Please design the cover that closes the rear corner of a drone's six-sided body.

Datum: body centre, x out through the corner, z up from the lower plate. The body's faces are 165 mm from the centre and meet at x = 190.5. The plates are 34 mm apart. Two 6 mm spacers stand between them at (164.8, ±30.5).

An arm leaves through the face on each side, 30 degrees from x. Measured from each arm's line, a latch fork reaches 21 mm to the side. Its 9 mm knob sits 156 mm out, 14.5 mm up and 21 to 30 mm to the side, and slides 7 mm inward. A gloved fingertip must reach it.

Two pairs of 4.6 mm battery leads enter here, one pair through each face, in grommets for a 14 mm hole in a 2 mm wall. Keep the pairs apart. Expect spray and detergent, but no load. We need 40 a year.

The cover carries nothing, so the job is to fill the corner, leave room for fingers and guide the leads. Forty a year doesn't pay for a mould. I print it in PETG, which stands water and detergent.

The plan is one outline drawn up to 33.7 mm, so it prints standing without support under its walls and has 0.3 mm of play between the plates. Two bosses with 6.4 mm bores drop over the spacers. The plates then hold the cover, and it needs no screws.

The wall is 2 mm, as the grommets ask. At each arm it steps back to 141 mm from the centre and 40 mm beside the arm's line, which leaves 10 mm beyond the knob's end. Small holes in this recess take a cable tie.

Each outer face has a 14 mm lead hole, 19 mm from the corner, between two upright ribs that stand 3.5 mm proud and keep the leads apart.

CAD program (CadQuery, mm):

```python
"""Rear fairing."""

from math import cos, radians, sin
import cadquery as cq

BODY_FLAT = 165  # centre to a flat of the hexagon
BODY_CORNER = BODY_FLAT / cos(radians(30))
CORNER_R = 4
BAND = 34  # between the plates
SPACER_D, SPACER_AT = 6, (158, 56)  # along and beside an arm
FAIRING_WALL, FAIRING_STEP, FAIRING_WING, FAIRING_H = 2, 5, 47, BAND - 0.3
KNOB_ROOM = (141, 40)  # corner of the recess round a latch knob, wide enough for a gloved fingertip
TIE_HOLES, TIE_HOLE_D = [(26, 7), (35, 7)], 2.5  # for a cable tie, under each knob: beside the arm, and height
ENTRY_Y, ENTRY_Z, ENTRY_D = 19, 10, 14  # battery leads, through the rear fairing
SLIDER_OUT = 21


def polar(r, angle):
    return r * cos(radians(angle)), r * sin(radians(angle))


def spun(point, angle):
    c, s = polar(1, angle)
    return point[0] * c - point[1] * s, point[0] * s + point[1] * c


def post(at, way, d, length):
    """A round boss from a point along a direction."""
    return cq.Workplane(cq.Plane(origin=at, xDir=(0, 0, 1), normal=way)).circle(d / 2).extrude(length)


def wing(x, y, z, side=1):
    """A point given along and beside an arm, in a fairing's coordinates, whose corner lies on +x."""
    return (*spun((x, -side * y), side * 30), z)


def wing_plane(x, y, side):
    """A level workplane at a point beside an arm, with its x along the arm."""
    return cq.Workplane(cq.Plane(origin=wing(x, y, 0, side), xDir=(*polar(1, side * 30), 0), normal=(0, 0, 1)))


def make_fairing():
    """Closes a corner of the body between two arms, and stands over two spacers."""
    (back, beside), wall, low = KNOB_ROOM, FAIRING_WALL, BODY_FLAT - FAIRING_STEP
    outer = [(back, SLIDER_OUT + 0.5), (back, beside), (low, beside), (low, FAIRING_WING), (BODY_FLAT, FAIRING_WING)]
    inner = [(back - wall, outer[0][1]), *((x - wall, y + wall) for x, y in outer[1:])]
    tips = [(BODY_CORNER, 0), (BODY_CORNER - wall / cos(radians(30)), 0)]
    sides = [[[wing(x, y, 0, side)[:2] for x, y in line] for side in (-1, 1)] for line in (outer, inner)]
    plan = [*sides[0][0], tips[0], *sides[0][1][::-1], *sides[1][1], tips[1], *sides[1][0][::-1]]
    fairing = cq.Workplane("XY").polyline(plan).close().extrude(FAIRING_H)

    rounded = [(tips[0], CORNER_R), *((line[k], 1.5) for line in sides[0] for k in (2, 4))]
    for corner, r in rounded:
        fairing = fairing.edges(cq.selectors.NearestToPointSelector((*corner, FAIRING_H / 2))).fillet(r)

    boss_r, reach = SPACER_D / 2 + 2.5, BODY_FLAT - 1 - SPACER_AT[0]
    for side in (-1, 1):
        boss = (
            wing_plane(*SPACER_AT, side)
            .moveTo(reach, boss_r)
            .lineTo(0, boss_r)
            .threePointArc((-boss_r, 0), (0, -boss_r))
            .lineTo(reach, -boss_r)
            .close()
            .moveTo(0, 0)
            .circle(SPACER_D / 2 + 0.2)
            .extrude(FAIRING_H)
        )
        fairing = fairing.union(boss)
        for y, z in TIE_HOLES:
            fairing = fairing.cut(post(wing(back + 1, y, z, side), (*polar(-1, side * 30), 0), TIE_HOLE_D, wall + 2))
    return fairing


fairing = make_fairing()
for side in (-1, 1):
    for y in (89, 64):  # ribs that keep the battery leads apart
        rib = wing_plane(BODY_FLAT + 1, y, side).rect(5, 4).extrude(FAIRING_H).edges("|Z").fillet(1.2)
        fairing = fairing.union(rib)
for side in (-1, 1):
    entry = wing(BODY_FLAT + 1, BODY_CORNER / 2 - ENTRY_Y, ENTRY_Z, side)
    fairing = fairing.cut(post(entry, (*polar(-1, side * 30), 0), ENTRY_D, FAIRING_WALL + 2))

result = fairing
```
